Please design the right wall of a quadcopter's camera cage. Millimetres: x right from the centre plane, y forward, z up from the ground.

It stands on the guard at z 12 and the deck at z 27, with M2 screws at (17.6, 18) from above and (12.8, 61.2) from below. Canopy and nose bar end at x 12.3; an antenna holder starts at x 14.6. Cross screws, as (y, z): bar (79.1, 16.8) with a 3.2 spigot, canopy (53.4, 44.3), holder (26.9, 42.1). A rear arch screws on at x 12, y 9.8, z 42.

Two dampers with 4.3 necks grip 1.2 of wall: one across at (34.6, 41.2), one upright at x 6.6, y 70.4, z 13.6. The camera's boss reaches x 13.5 round (66, 24). Its tilt screws, round (60, 38), need access, and the video unit, round (30, 29), needs air. Load: 13 N on top; 10,000 yearly.

So many seats on one wall ask for a casting. I choose die-cast A380; its screw holes are drilled and tapped afterwards, and it is painted.

The neighbours at x 12.3 and 14.6 set a 2.3 mm wall; the 13 N is still to be tried. Three windows lighten it: one lets the camera's boss through, one gives access to the tilt screws.

For cooling, a scoop stands out to x 17.7 with a 1.2 mm skin, over an opening crossed by three 1.3 mm fins.

The wall is recessed to 1.2 mm where the side damper grips. A forked shelf inside, about as thick, takes the upright damper's neck from its open end. A lug up to z 15.9 gives the lower screw 3.9 mm of thread, and a 2.4 mm foot rests on the deck. A local boss lengthens the holder's thread, and another surrounds the arch's, which runs along the wall's inner face. Two small pins keep the canopy from turning on its screw.

CAD program (FreeCAD, mm):

```python
"""Right cheek."""

import math
import FreeCAD as App
import Part
from FreeCAD import Vector

DECK = 27.0
CAST_DRAFT = 2.0
M2 = 2.0
M2_CLEAR = 2.2
CAGE_SCREW, CHIN_SCREW = (17.6, 18.0), (12.8, 61.2)
RING_TOP = 12.0
CHEEK_IN, CHEEK_OUT, CHEEK_REAR, CHEEK_BEVEL = 12.3, 14.6, 9.8, 0.9
CHEEK = [(12.8, RING_TOP), (71.5, RING_TOP), (80.4, 13.6), (82.6, 18.4), (73.8, 44.4), (60, 46.6), (48, 47.3), (26, 47.3), (24, 44.4), (21.5, 44.4),
         (16, 47.2), (CHEEK_REAR, 47.2), (CHEEK_REAR, 36.6), (12.8, 34.3)]
CHEEK_WINDOWS = [[(67.6, 41.7, 1), (57.5, 42.6, 1), (51, 37.4, 1), (51.8, 35, 0.8), (71.4, 32.1, 1)],
                 [(72.6, 28.4, 1), (53.8, 30.7, 0.8), (59.2, 15.9, 1), (75.4, 15.9, 1.5), (77.2, 19, 1.5)],
                 [(23, 39.3, 1), (17, 43.7, 1), (14.4, 43.2, 1), (16.8, 35, 1), (21.2, 35, 1)]]
CHEEK_BAR, CHEEK_BAR_H = [(74, 31.4), (48.6, 34.9), (49.9, 31.6), (75.1, 28.5)], 0.7
SCOOP_X, SCOOP_T = 17.7, 1.2
SCOOP = [(37.1, 34.8), (25.3, 34.8), (27.6, 28.8), (33.5, 26.6), (36.8, 17.2), (34.4, 15.2), (35, 13), (45, 13)]
SCOOP_SECTION = [(CHEEK_OUT - 0.2, 34.6), (SCOOP_X, 31), (SCOOP_X, 15.3), (CHEEK_OUT - 0.2, 13.3)]
GILL = [(45.8, 33), (26, 33), (23.8, 29.3), (29.5, 15.6), (52.4, 15.6)]
FINS, FIN_T = (19.3, 23.8, 28.3), 1.3
NOSE_SCREW, UPPER_SCREW, SIDE_SCREW, ARCH_SCREW = (79.1, 16.8), (53.4, 44.3), (26.9, 42.1), (12.0, 42.0)
FOOT_H, CHEEK_PAD = 2.4, [(CHEEK_OUT - 0.2, 56.5, 68, RING_TOP + 0.1, 13.6), (16.6, 59.4, 67.5, RING_TOP + 0.2, 13.4)]  # x, both y, both z
LUG_TOP, LUG_X, LUG_W, FORK_W, FORK_TIP = 15.9, 10.0, 6.0, 7.4, 2.4
SIDE_BOSS_D, SIDE_BOSS_H, ARCH_BOSS_L, ARCH_HOLE_DEPTH = 4.6, 1.2, 4.4, 6.2
CANOPY_STOPS, CANOPY_STOP_D = [(65.5, 43.8), (46.2, 45.9)], 1.8  # keep the canopy from turning on its screws
NOSE_SPIGOT_D, NOSE_SPIGOT_L = 3.2, 0.8
CRADLE_FLOOR = [(13.4, 10.4), (47, 10.4), (54.5, 17.4), (74, 17.4)]
DAMPER_D = 6.0
DAMPER_L = 3.8
DAMPER_NECK = 4.3
DAMPER_GRIP = 1.2
SIDE_DAMPER, FRONT_DAMPER = (34.6, 41.2), (6.6, 70.4)
SHELF_TOP = CRADLE_FLOOR[-1][1] - DAMPER_L
SIDE = App.Placement(Vector(0, 0, 0), App.Rotation(Vector(1, 1, 1), 120))  # outlines in (y, z), raised along x
END = App.Placement(Vector(0, 0, 0), App.Rotation(Vector(1, 0, 0), 90))  # outlines in (x, z), raised toward the tail


def oblong(u0, u1, v0, v1):
    return [(u0, v0), (u1, v0), (u1, v1), (u0, v1)]


def joined(runs):
    """A wire of arcs (start, middle, end) and sharp corners (point,), with straight lines between them."""
    edges = []
    for run, following in zip(runs, runs[1:] + runs[:1]):
        if len(run) == 3:
            edges.append(Part.Arc(*run).toShape())
        edges.append(Part.LineSegment(run[-1], following[0]).toShape())
    return Part.Wire(edges)


def outline(corners, height, grow=0.0):
    """The wire through corners at that height, moved outward by grow."""
    if sum(a[0] * b[1] - b[0] * a[1] for a, b in zip(corners, corners[1:] + corners[:1])) < 0:
        corners = corners[::-1]
    points, runs = [Vector(c[0], c[1], height) for c in corners], []
    for k, (corner, point) in enumerate(zip(corners, points)):
        into, out = (point - points[k - 1]).normalize(), (points[(k + 1) % len(points)] - point).normalize()
        turn = math.atan2(into.cross(out).z, into.dot(out))
        outward = Vector(into.y + out.y, -into.x - out.x, 0).normalize()
        point = point + outward * (grow / math.cos(turn / 2))
        if len(corner) > 2 and corner[2]:
            radius = math.copysign(corner[2], turn) + grow
            leg = radius * math.tan(turn / 2)
            runs.append((point - into * leg, point - outward * (radius / math.cos(turn / 2) - radius), point + out * leg))
        else:
            runs.append((point,))
    return joined(runs)


def drafted(shape, start, end, draft, plane=App.Placement(), grow=0.0):
    """An outline raised from start to end along the plane's normal; it narrows by the draft, or widens if that is negative."""
    first = outline(shape, start, grow)
    if draft:
        last = outline(shape, end, grow - abs(end - start) * math.tan(math.radians(draft)))
        solid = Part.makeLoft([first, last], True, True)
    else:
        solid = Part.Face(first).extrude(Vector(0, 0, end - start))
    solid.Placement = plane
    return solid


def post(at, diameter, start, end, draft, plane=App.Placement()):
    """A drafted round boss or core pin, of that diameter at its start."""
    base = plane.multVec(Vector(at[0], at[1], start))
    axis = plane.Rotation.multVec(Vector(0, 0, math.copysign(1, end - start)))
    length = abs(end - start)
    if not draft:
        return Part.makeCylinder(diameter / 2, length, base, axis)
    return Part.makeCone(diameter / 2, diameter / 2 - length * math.tan(math.radians(draft)), length, base, axis)


def faceted(sections):
    """Flat facets between sections, each a list of points in space."""
    return Part.makeLoft([Part.makePolygon([Vector(*p) for p in s + s[:1]]) for s in sections], True, True)


def scoop():
    """The air scoop on a cheek, and the ramp of the fins ahead of it, both still solid."""
    hood = drafted(SCOOP, CHEEK_OUT - 0.2, SCOOP_X + 1, CAST_DRAFT, SIDE).common(drafted(SCOOP_SECTION, -60, -10, 0, END))
    (front_top, top), (front_low, low) = GILL[0], GILL[-1]
    front = lambda z: front_top + (front_low - front_top) * (top - z) / (top - low)
    ramp = faceted([[(CHEEK_OUT - 0.2, front(z) + 0.4, z), (SCOOP_X - SCOOP_T - 0.05, front(z) - 6.5, z),
                     (SCOOP_X - SCOOP_T - 0.05, front(z) - 9.5, z), (CHEEK_OUT - 0.2, front(z) - 9.5, z)]
                    for z in (FINS[0] - 2, FINS[-1] + 1.8)])
    return [hood, ramp]


def gill_room():
    """The way for the air through the cheek, under the scoop."""
    section = [(CHEEK_IN - 1, 34), (CHEEK_OUT, 32.7), (SCOOP_X - SCOOP_T, 30.5), (SCOOP_X - SCOOP_T, 16.2), (CHEEK_OUT, 15.3), (CHEEK_IN - 1, 15)]
    return drafted(GILL, CHEEK_IN - 0.5, SCOOP_X, CAST_DRAFT, SIDE).common(drafted(section, -60, -10, 0, END))


def damper_seat():
    return [post(SIDE_DAMPER, DAMPER_D + 1.8, CHEEK_IN - 0.5, CHEEK_OUT - DAMPER_GRIP, 10, SIDE),
            post(SIDE_DAMPER, DAMPER_NECK + 0.2, CHEEK_IN, CHEEK_OUT, 3, SIDE)]


def nose_socket():
    return post(NOSE_SCREW, NOSE_SPIGOT_D + 0.2, CHEEK_IN, CHEEK_IN + NOSE_SPIGOT_L + 0.1, 3, SIDE)


def fins():
    """Three fins across the gill, drafted toward the core."""
    sections = [oblong(15, 60, z - FIN_T / 2, z + FIN_T / 2) for z in FINS]
    grow = (SCOOP_X - CHEEK_OUT) * math.tan(math.radians(CAST_DRAFT))  # FIN_T holds at CHEEK_OUT
    return [drafted(fin, SCOOP_X, CHEEK_IN - 1, CAST_DRAFT, SIDE, grow) for fin in sections]


def cheek_feet():
    """The foot on the deck, and the pad just above the guard."""
    x, y = CAGE_SCREW
    half = [(CHEEK_OUT - 0.2 - x, 4.4), (-2, 2.6), (1.4, 2.4), (2.5, 1.1)]
    plan = [(x + u, y - v) for u, v in half] + [(x + u, y + v) for u, v in reversed(half)]
    grow = (x - CHEEK_IN) * math.tan(math.radians(0.7))  # FOOT_H holds at the screw
    slab = drafted(oblong(0, 40, DECK, DECK + FOOT_H), CHEEK_IN, x + 4, 0.7, SIDE, grow)
    return [drafted(plan, DECK - 1, DECK + 4, 0).common(slab),
            faceted([[(u, y0, low), (u, y1, low), (u, y1, high), (u, y0, high)] for u, y0, y1, low, high in CHEEK_PAD])]


def damper_fork():
    x, y = FRONT_DAMPER
    neck = DAMPER_NECK / 2
    shelf = drafted(oblong(y - FORK_W / 2, y + FORK_W / 2, SHELF_TOP - DAMPER_GRIP, SHELF_TOP), x - FORK_TIP, CHEEK_IN, -1.7, SIDE, grow=-0.1)
    mouth = [(x, y - neck), (x, y + neck), (x - DAMPER_NECK, y + neck + 0.2), (x - DAMPER_NECK, y - neck - 0.2)]
    return shelf.cut([post((x, y), DAMPER_NECK, RING_TOP, SHELF_TOP + 1, 0), drafted(mouth, RING_TOP, SHELF_TOP + 1, 0)])


def cheek_bosses():
    """Inside: the lug for the chin screw, bosses for the side and arch screws, and the canopy's stops."""
    return [drafted(oblong(CHIN_SCREW[1] - LUG_W / 2, CHIN_SCREW[1] + LUG_W / 2, RING_TOP, LUG_TOP), CHEEK_IN, LUG_X, CAST_DRAFT, SIDE),
            post(SIDE_SCREW, SIDE_BOSS_D, CHEEK_IN, CHEEK_IN - SIDE_BOSS_H, 5, SIDE),
            *[post(at, CANOPY_STOP_D, CHEEK_IN, CHEEK_IN - SIDE_BOSS_H, 3, SIDE) for at in CANOPY_STOPS],
            drafted(oblong(CHEEK_REAR, CHEEK_REAR + ARCH_BOSS_L, ARCH_SCREW[1] - 2.5, ARCH_SCREW[1] + 2.5), CHEEK_IN, ARCH_SCREW[0] - 2.3, CAST_DRAFT, SIDE)]


def cheek_casting():
    cheek = drafted(CHEEK, CHEEK_IN, CHEEK_OUT, CAST_DRAFT, SIDE)
    nose = [e for e in cheek.Edges if e.CenterOfMass.x > CHEEK_OUT - 0.01
            and e.CenterOfMass.y > CHIN_SCREW[1] and e.CenterOfMass.z > RING_TOP + 2]
    cheek = cheek.makeChamfer(CHEEK_BEVEL, nose)
    cheek = cheek.fuse(drafted(CHEEK_BAR, CHEEK_OUT - 0.1, CHEEK_OUT + CHEEK_BAR_H, 10, SIDE))
    cheek = cheek.cut([drafted(window, CHEEK_IN, CHEEK_OUT + 1, -3, SIDE) for window in CHEEK_WINDOWS])
    cheek = cheek.multiFuse(scoop())
    cheek = cheek.cut(gill_room().cut(fins()))
    cheek = cheek.multiFuse([*cheek_feet(), damper_fork(), *cheek_bosses()]).removeSplitter()
    return cheek.cut([*damper_seat(), nose_socket()])


cheek = cheek_casting()
cheek = cheek.cut([post(at, d, 10, CHEEK_OUT + 1, 0, SIDE) for at, d in ((NOSE_SCREW, M2_CLEAR), (UPPER_SCREW, M2_CLEAR), (SIDE_SCREW, M2))])
cheek = cheek.cut([post(CAGE_SCREW, M2_CLEAR, DECK - 1, DECK + FOOT_H + 1, 0), post(CHIN_SCREW, M2, RING_TOP - 1, LUG_TOP + 1, 0),
                   post(ARCH_SCREW, M2, 1 - CHEEK_REAR, -CHEEK_REAR - ARCH_HOLE_DEPTH, 0, END)])

result = cheek
Part.show(result)
```
